- The soft surface of a snips handle, against palm or fingers. One shape serves both handles: 1,000,000 a year.
- Position is measured from the pivot: x along the handle, y toward its back, z across it from mid-thickness.
- The finished handle ends at x = 106, is 12.5 mm thick and has its back at about y = 21. Its inner side, at y = 7.5, faces the other handle and stays hard.
- Underneath is glass-filled nylon, which may be cut back or pierced to suit, but must stay solid up to x = 21 round a steel tang. On its inner side a spring seat stands at x = 40.3, y = 4.5, and needs at least 2 mm of nylon behind it.
- Thick nylon sinks in moulding, so take out its core where possible.
- The hand squeezes with 60 N often and 150 N at worst. The cover must not peel or creep along the handle.

A cover that is squeezed thousands of times shouldn't depend on glue, so I mould thermoplastic elastomer over the nylon, in a grade that bonds to it, and add mechanical keys.

The skin is about 1.7 mm thick over back and flanks. It ends at a step between y = 10 and 11.5, where the mould can shut on hard nylon and the soft edge is not left thin enough to lift.

A tongue 3.2 mm wide fills a channel from x = 22 to 97, down to y = 9.8. It begins behind the tang and cores the nylon where it is thickest. A narrower block, 2.8 mm wide, goes down to y = 6.7 behind the spring seat and leaves 2.2 mm of nylon there.

Three 2.5 mm plugs at x = 58, 70 and 82 cross the handle and join both flanks to the tongue. They hold the skin against peeling and against sliding along the handle.

The part in FreeCAD (millimetres):

```python
"""Grip."""

import math
import FreeCAD as App
import Part
from FreeCAD import Vector

DRAFT = 1
HALF_T = 6.25
HEAD_R, NECK, INNER_Y = 7.5, 42, 7.5
EDGE_R, NOSE_R, ARMPIT_R, HORN_R, HORN_H = 2, 2.6, 5, 1.2, 0.7
BACK = [(18.5, 22.3), (34, 14), (45, 24), (38.5, 19), (69.5, 27.5), (82.5, 21.5), (104, 12.3)]  # Bezier poles of the back
FLANK = [(16, 15), (32, 11), (44, 11), (40, 10.5), (69, 11), (82, 10.5), (101.5, 10.5)]  # and of the line where its rounding ends
RISE, EDGE_CURVE, BACK_CURVE = (0.7, 0.95), (0.06, 0.15), (0.02, 0.42)  # inner poles of the section, as fractions
LEVELS = 7
ROOT_Y = INNER_Y + EDGE_R
ALONG = Vector(math.cos(math.radians(NECK)), math.sin(math.radians(NECK)), 0)
ACROSS = Vector(-ALONG.y, ALONG.x, 0)
GRIP_FROM_Y, GRIP_LINE = 10.3, [(64, 11.5), (108, 10.8)]
GRIP_RIM, GRIP_R = 3.7, 2.3
SKIN = 1.7
CHANNELS = [(22, 97, 9.8, 3.2), (36, 43.5, 6.7, 2.8)]  # from, to, floor, width: they core the handle and the spring's seat
KEY_D, KEY_X, KEY_Y, KEY_PITCH, KEYS = 2.5, 58, 13.5, 12, 3  # holes that key the grip
GROOVE_TO = 33
SEAT_Y, SEAT_Z, SEAT_TO = 4.5, 4.6, 45.4


def slope(degrees):
    return math.tan(math.radians(degrees))


def on_neck(offset, y):
    """The point at height y on a line along the neck, offset from the pivot."""
    return ACROSS * offset + ALONG * ((y - ACROSS.y * offset) / ALONG.y)


def levels():
    """Height, edge rounding and back rounding as fractions, from the parting up to the flank."""
    for k in range(LEVELS):
        t = k / (LEVELS - 1)
        yield [3 * t * (1 - t) * (a * (1 - t) + b * t) + t**3 for a, b in (RISE, EDGE_CURVE, BACK_CURVE)]


def back_line(crown, sunk=0):
    """Bezier poles of the back at one level."""
    return [
        Vector(px + (qx - px) * crown, py + (qy - py) * crown - sunk, 0)
        for (px, py), (qx, qy) in zip(BACK, FLANK)
    ]


def bezier(poles):
    curve = Part.BezierCurve()
    curve.setPoles(poles)
    return curve


def wire_at(z, curves):
    """Curves drawn in the XY plane, as a wire at height z."""
    for curve in curves:
        curve.translate(Vector(0, 0, z))
    return Part.Wire([curve.toShape() for curve in curves])


def contour(z, inset, crown, head):
    """The handle's outline at one level, with the round head or with the short nose."""
    r, inner = HEAD_R - inset, INNER_Y + inset
    up = Vector(0, 1, 0)

    back = back_line(crown)
    first, last = back[0], back[-1]
    peak = on_neck(r, first.y + HORN_H)
    horn = [peak - ALONG * HORN_R, peak, first - (back[1] - first).normalize() * HORN_R, first]
    heel, bulge = Vector(last.x - 0.5, inner, 0), (last.y - inner) / 2
    end = [last, last + (last - back[-2]).normalize() * bulge, heel + Vector(bulge, 0, 0), heel]

    # horn, back and heel are one smooth curve
    curve = bezier(horn).toBSpline()
    for poles in (back, end):
        curve.join(bezier(poles).toBSpline())

    if head:
        center, radius = on_neck(-HEAD_R - ARMPIT_R, INNER_Y - ARMPIT_R), ARMPIT_R + inset
        armpit = center + up * radius
        throat = center + ACROSS * radius
        nose = ACROSS * -r
        front = [
            Part.LineSegment(heel, armpit),
            Part.Arc(armpit, center + (up + ACROSS).normalize() * radius, throat),
            Part.LineSegment(throat, nose),
            Part.Arc(nose, ALONG * -r, ACROSS * r),
            Part.LineSegment(ACROSS * r, horn[0]),
        ]
    else:
        center, radius = on_neck(HEAD_R - NOSE_R, INNER_Y + NOSE_R), NOSE_R - inset
        nose = center - up * radius
        brow = center + ACROSS * radius
        front = [
            Part.LineSegment(heel, nose),
            Part.Arc(nose, center + (ACROSS - up).normalize() * radius, brow),
            Part.LineSegment(brow, horn[0]),
        ]
    return wire_at(z, [curve] + front)


def smooth_loft(wires):
    return Part.makeLoft(wires, True, False, False, 8)


def handle_form():
    """Handle and grip as one smooth body; the head lies on the blade's side only."""
    upper, lower = (
        smooth_loft([contour(side * HALF_T * z, EDGE_R * e, crown, side > 0) for z, e, crown in levels()])
        for side in (1, -1)
    )
    return upper.fuse(lower)


def rounded(x, y, length, width, radius):
    """A rectangle with round corners, level at height y."""
    corners = []
    for k, (sx, sz) in enumerate([(1, 1), (-1, 1), (-1, -1), (1, -1)]):
        center = Vector(x + sx * (length / 2 - radius), y, sz * (width / 2 - radius))
        angles = [math.radians(90 * k + a) for a in (0, 45, 90)]
        corners.append([center + Vector(math.cos(a), 0, math.sin(a)) * radius for a in angles])
    edges = []
    for corner, following in zip(corners, corners[1:] + corners[:1]):
        edges += [Part.Arc(*corner).toShape(), Part.LineSegment(corner[-1], following[0]).toShape()]
    return Part.Wire(edges)


def channel(start, end, floor, width, top):
    spread = (top - floor) * slope(DRAFT)
    middle = (start + end) / 2
    return Part.makeLoft(
        [
            rounded(middle, floor, end - start, width, 1),
            rounded(middle, top, end - start + 2 * spread, width + 2 * spread, 1 + spread),
        ],
        True,
        True,
    )


def spine_section(z, crown):
    top = back_line(crown, SKIN * (1 - crown / 2))
    corners = [top[-1], Vector(top[-1].x, 0, 0), Vector(0, 0, 0), Vector(0, top[0].y, 0), top[0]]
    sides = [Part.LineSegment(a, b) for a, b in zip(corners, corners[1:])]
    return wire_at((HALF_T - SKIN) * z, [bezier(top)] + sides)


def grip_plan(z, beyond):
    """The grip's outline at height z, wider by the draft, with its sharp corner rounded."""
    grow = z * slope(DRAFT)
    through, to = [Vector(x, y, 0) for x, y in GRIP_LINE]
    rim = Part.Circle(on_neck(HEAD_R - GRIP_RIM, GRIP_FROM_Y), through, to)
    middle, radius = rim.Center, rim.Radius

    # the rounding touches the line along the neck and the arc
    offset = HEAD_R - GRIP_RIM - GRIP_R
    reach = math.sqrt((radius + GRIP_R) ** 2 - (offset - middle.dot(ACROSS)) ** 2)
    center = ACROSS * offset + ALONG * (middle.dot(ALONG) + reach)
    down = (middle - center).normalize()
    far = (to - middle).normalize()

    r = GRIP_R + grow
    on_line, on_arc = center + ACROSS * r, center + down * r
    stop = middle + far * (radius - grow)
    end = on_neck(HEAD_R - GRIP_RIM, beyond) + ACROSS * grow
    corner = Vector(stop.x, end.y, 0)
    return wire_at(
        z,
        [
            Part.Arc(on_line, center + (ACROSS + down).normalize() * r, on_arc),
            Part.Arc(on_arc, middle + (far - down).normalize() * (radius - grow), stop),
            Part.LineSegment(stop, corner),
            Part.LineSegment(corner, end),
            Part.LineSegment(end, on_line),
        ],
    )


def grip_room(beyond=30):
    """What the handle gives up to the grip: all behind the white rim but a spine of U section."""
    keys = [
        Part.makeCylinder(KEY_D / 2, 2 * HALF_T, Vector(KEY_X + k * KEY_PITCH, KEY_Y, -HALF_T))
        for k in range(KEYS)
    ]
    spine = smooth_loft([spine_section(z, crown) for z, _, crown in levels()])
    for key in keys:
        spine = spine.cut(key)

    half = Part.makeLoft([grip_plan(z, beyond) for z in (0, HALF_T + 1)], True, True).cut(spine)
    room = half.fuse(half.mirror(Vector(0, 0, 0), Vector(0, 0, 1)))
    for size in CHANNELS:
        room = room.fuse(channel(*size, beyond - 1))
    return room


# the spring's seat on the handle's inner side
seat = Part.makeBox(
    SEAT_TO - GROOVE_TO, ROOT_Y - SEAT_Y, 2 * SEAT_Z, Vector(GROOVE_TO, SEAT_Y, -SEAT_Z)
)

result = handle_form().fuse(seat).common(grip_room()).removeSplitter()
Part.show(result)
```
